Two parallel shafts carry the moving head of a pneumatic linear module. They run in ball bushings in the fixed body and join a front and a rear plate into one frame.
- Bushings: for 12 mm shafts, with balls running directly on the surface.
- Inner faces of the plates: 238 mm apart. Each plate has a 12 mm seat, 1.5 mm deep, for the shaft's end.
- Front: an M5 × 25 screw, which enters the shaft by 20 mm and must keep its preload under bending.
- Rear: an M6 countersunk screw, which enters by 11.5 mm.
- Load: 49 N, up to 281 mm ahead of the body's face, shared by the two shafts.
- Travel 90 mm, every few seconds, two shifts.
- 100 a year.

Balls running on the surface ask for a hard, ground shaft. I take 100Cr6 bearing steel, turn it to length, thread both ends, harden the skin to 60 HRC about 1.2 mm deep and grind it to 11.99 mm. The core stays soft around the threads.

Length follows from the frame: 238 mm plus two seats of 1.5 mm makes 241 mm. The ends locate the plates, so no collars are needed and the shaft is plain from end to end.

Bending at the body's face is 49 N × 281 mm / 2 = 6.9 Nm a shaft, about 41 MPa.

The front joint is bent on every stroke. Its thread therefore begins 8 mm down a 5.3 mm hole, which gives the screw a free length to stretch. Of the 20 mm that enter, 12 mm are in thread. At the rear a plain M6 thread 14 mm deep takes the shorter screw.

The model, in OpenSCAD:

```openscad
// Guide shaft.

$fn = 96;

H6 = 0.01;  // comes off a shaft that runs in ball bushings
LEAD_IN = 0.4;
DRILL_POINT = 140;
CLOSE_CLEARANCE = 5.3;  // ISO 273 fine
STRETCH = 8;  // the front thread begins so deep, so that its screw stretches and keeps its preload
FRAME_L = 260;
FRONT_T = 12;
REAR_T = 10;
SHAFT_D = 12;
SHAFT_SEAT = 1.5;
FRONT_SCREW = 5;  // the front plate has no room for the head of a larger one
FRONT_PITCH = 0.8;
REAR_SCREW = 6;
REAR_PITCH = 1;
THREAD_L = 14;

shaft_r = (SHAFT_D - H6) / 2;
shaft_l = FRAME_L - FRONT_T - REAR_T + 2 * SHAFT_SEAT;
eps = 0.01;

function point_length(d) = d / 2 / tan(DRILL_POINT / 2);

// Holes have their mouth at z = 0 and run down.
module sunk(d, depth) {
    translate([0, 0, -depth])
        cylinder(d = d, h = depth + eps);
}

module tapped(d, depth, pitch) {
    core_d = d - pitch;
    core_depth = depth + 2 * pitch;
    rotate_extrude()
        polygon([
            [0, eps],
            [d / 2, eps],
            [d / 2, -depth],
            [core_d / 2, -depth],
            [core_d / 2, -core_depth],
            [0, -core_depth - point_length(core_d)]
        ]);
}

module shaft_thread(d, length, pitch) {
    sunk(CLOSE_CLEARANCE, STRETCH);
    tapped(d, STRETCH + length, pitch);
}

// A turned piece that stands on z = 0, chamfered at both ends.
module turned(r, length, edge) {
    rotate_extrude()
        polygon([
            [0, 0],
            [r - edge, 0],
            [r, edge],
            [r, length - edge],
            [r - edge, length],
            [0, length]
        ]);
}

difference() {
    turned(shaft_r, shaft_l, LEAD_IN);

    // front thread
    translate([0, 0, shaft_l])
        shaft_thread(FRONT_SCREW, THREAD_L, FRONT_PITCH);

    // rear thread
    rotate([180, 0, 0])
        tapped(REAR_SCREW, THREAD_L, REAR_PITCH);
}
```
